- The part of a load brake that may turn only one way. A bronze disc rubs on its upper end during lowering.
- Datum: the lower face of a 15 × 35 × 15.9 mm angular contact bearing, which supports it and takes the thrust through an inner ring of Ø22.
- A roller clutch without its own inner ring, for a Ø30 shaft, surrounds it from 20 to 40 mm above the datum. The disc's contact ring, Ø20 to Ø30, lies at 40 mm.
- A Ø10 screw journal passes through and turns inside it during lowering, in a bought bush of 10 × 14 × 10 mm.
- A circlip of 30.2 mm inner diameter lies just above the bearing.
- Thrust 4,450 N, peak 5,400 N; brake torque up to 11 N m.
- Greased and enclosed; 100 a year.

The clutch's rollers run directly on this part, and bronze rubs on its end, so both surfaces must be hard and smooth. I turn it from 16MnCr5 bar, case-harden it, and grind race, bearing seat, bush seat and braking face.

It steps up from the bottom: a Ø15 seat for the bearing, a Ø21 shoulder, then the Ø30 race. The shoulder covers most of the inner ring without touching the outer, and clears the circlip. It passes the peak thrust at 5,400 / 170 mm² = 32 MPa. An R1 fillet eases the step to the race, whose lower edge is chamfered to lead it into the rollers.

The Ø14 bush seat is at the top, close to the disc, and the bush ends 1 mm below the braking face so that it cannot rub. Below it the bore is Ø10.5, clear of the journal.

CAD program (build123d, mm):

```python
"""Brake drum. The datum, the bearing's lower face, lies at z = 123."""

from build123d import *

JOURNAL_D = 10
SMALL_BUSH_D, SMALL_BUSH_LENGTH = 14, 10
THRUST_BEARING = (15, 35, 15.9)
THRUST_Z = 123
CLUTCH = (30, 37, 20)
CLUTCH_Z = 143


def outline(points, plane=Plane.XY):
    with BuildSketch(plane) as sketch:
        with BuildLine():
            Polyline(*points, close=True)
        make_face()
    return sketch.sketch


def half_section(outside, inside=None):
    """Half of a turned piece about z, from rows of diameter and z that run the same way outside and inside."""
    inside = inside or [(0, outside[0][1]), (0, outside[-1][1])]
    return outline([(d / 2, z) for d, z in [*outside, *reversed(inside)]], Plane.XZ)


NECK_GROOVE = (37, THRUST_Z + THRUST_BEARING[2], THRUST_Z + THRUST_BEARING[2] + 1.6)  # DIN 472, bore 35
DRUM_TOP, DRUM_SEAT, DRUM_RACE, DRUM_SHOULDER, DRUM_BORE = CLUTCH_Z + CLUTCH[2], THRUST_BEARING[0] + 0.01, CLUTCH[0] - 0.01, 21, JOURNAL_D + 0.5
DRUM_OUTSIDE = [(DRUM_SEAT - 1, THRUST_Z), (DRUM_SEAT, THRUST_Z + 0.5), (DRUM_SEAT, NECK_GROOVE[1]), (DRUM_SHOULDER, NECK_GROOVE[1]), (DRUM_SHOULDER, CLUTCH_Z),
                (DRUM_RACE - 2, CLUTCH_Z), (DRUM_RACE, CLUTCH_Z + 1), (DRUM_RACE, DRUM_TOP)]
DRUM_BUSH_Z, DRUM_ROOT_R = DRUM_TOP - SMALL_BUSH_LENGTH - 1, 1
DRUM_INSIDE = [(DRUM_BORE, THRUST_Z), (DRUM_BORE, DRUM_BUSH_Z), (SMALL_BUSH_D, DRUM_BUSH_Z), (SMALL_BUSH_D, DRUM_TOP - 0.5), (SMALL_BUSH_D + 1, DRUM_TOP)]

with BuildPart() as part:
    revolve(half_section(DRUM_OUTSIDE, DRUM_INSIDE), Axis.Z)
    fillet(part.edges().filter_by(GeomType.CIRCLE).filter_by(lambda edge: edge.radius == DRUM_SHOULDER / 2).sort_by(Axis.Z)[-1], DRUM_ROOT_R)

result = part.part
```
